Vapour from the baths of a slide stainer must pass through a carbon cassette before a fan blows it out. This part joins the two in the 42 mm deep bay between the slotted rear wall and the rear panel, which closes it.

Positions are from the cassette's centre on the wall, with left and right as seen from the machine's front. The cassette measures 320 x 150 x 25 mm, has a foam seal round its face and is pulled out rearward. The fan, 120 mm square and 25 thick, is centred 143 above, with M4 holes on a 105 mm square, and must stand 16 off the wall. Four M4 wall screws lie 168 to each side, at 43 above and 67 below. The fan's lead arrives from the left through a 16 mm grommet.

Other equipment leaves 195 mm free to the left, 188 to the right and 86 below. Fan and cassette weigh 0.9 kg. Yearly need: 200.

Air must have no easier way than through the carbon, so this is an open box with closed corners. It is folded from 1.5 mm DC01 sheet, welded at the corners and powder-coated. It measures 360 x 286 mm and stands 41.5 mm deep, leaving 0.5 mm to the rear panel. That gap leaks a little, but the panel cannot jam on the box.

The floor has a 304 x 136 mm window. It leaves a rim of 8 mm at the cassette's ends and 7 mm along its sides for the foam seal. The wall screws pass through the floor beside the cassette, where their heads clear it by about 4 mm.

Four 7.1 mm holes take press-in posts that hold the fan off the wall, so air can reach its inlet. The lead's grommet hole is in the left side, 21 mm from the wall.

The part in CadQuery (millimetres):

```python
"""Filter frame. Leads all of the fan's air through the carbon cassette; the rear panel shuts it.

x runs to the right, y downward and z rearward. The cassette's centre on the wall lies at x = 280, y = -192, z = 568.
"""

import cadquery as cq

BACK = 610
WALL_Y = 566
STEEL, THIN = 2, 1.5  # sheet thicknesses; each bend has an inner radius of one thickness
BAY_Y = WALL_Y + STEEL
FAN_AT = (280, 335)
FAN_HOLES = 105
FILTER_AT, FILTER, FILTER_BOX = (FAN_AT[0], 192), (320, 150, 25), ((100, 460), (114, 400))  # the fan sucks on a box, which the air enters through the carbon
GROMMET_D = 16  # hole for the grommet of the fan's lead
CLEARANCE = {2.9: 3.4, 3: 3.4, 4: 4.5, 5: 5.5}


def block(x, y, z):
    return cq.Workplane("XY", origin=(x[0], y[0], z[0])).box(x[1] - x[0], y[1] - y[0], z[1] - z[0], centered=False)


def channel(plane, span, z, top, length):
    """A sheet with a square bend and a leg along each side."""
    a, b = span
    r = 2 * THIN
    return (
        plane.moveTo(a, top)
        .lineTo(a, z + r)
        .tangentArcPoint((r, -r))
        .lineTo(b - r, z)
        .tangentArcPoint((r, r))
        .lineTo(b, top)
        .lineTo(b - THIN, top)
        .lineTo(b - THIN, z + r)
        .tangentArcPoint((-THIN, -THIN))
        .lineTo(a + r, z + THIN)
        .tangentArcPoint((-THIN, THIN))
        .lineTo(a + THIN, top)
        .close()
        .extrude(length)
    )


def pan(x, y, z, top):
    """An open box, folded from one sheet; its corners are TIG-welded shut."""
    r = 2 * THIN
    body = channel(cq.Workplane("YZ", origin=(x[0] + r, 0, 0)), y, z, top, x[1] - x[0] - 2 * r)
    body = body.union(channel(cq.Workplane("XZ", origin=(0, y[1] - r, 0)), x, z, top, y[1] - y[0] - 2 * r))
    for wall in ((y[0], y[0] + THIN), (y[1] - THIN, y[1])):
        body = body.union(block((x[0] + THIN + 0.2, x[1] - THIN - 0.2), wall, (z + r + 0.3, top)))
    for wall in ((x[0], x[0] + THIN), (x[1] - THIN, x[1])):
        body = body.union(block(wall, (y[0] + THIN + 0.2, y[1] - THIN - 0.2), (z + r + 0.3, top)))
    return body


frame = pan(FILTER_BOX[0], [-z for z in FILTER_BOX[1][::-1]], BAY_Y, BACK - 0.5)

window = (
    cq.Workplane("XY", origin=(FILTER_AT[0], -FILTER_AT[1], BAY_Y))
    .box(FILTER[0] - 16, FILTER[1] - 14, 2 * THIN)
    .edges("|Z")
    .fillet(4)
)
grommet = (
    cq.Workplane("YZ", origin=(FILTER_BOX[0][0], -FAN_AT[1], BAY_Y + 21))
    .circle(GROMMET_D / 2)
    .extrude(THIN)
)
fan_holes = (
    cq.Workplane("XY", origin=(FAN_AT[0], -FAN_AT[1], BAY_Y))
    .rarray(FAN_HOLES, FAN_HOLES, 2, 2)
    .circle(7.1 / 2)
    .extrude(THIN)
)
screw_holes = (
    cq.Workplane("XY", origin=(FILTER_AT[0], -(FILTER_AT[1] - 12), BAY_Y))
    .rarray(FILTER[0] + 16, 110, 2, 2)
    .circle(CLEARANCE[4] / 2)
    .extrude(THIN)
)

result = frame.cut(window).cut(grommet).cut(fan_holes).cut(screw_holes)
```
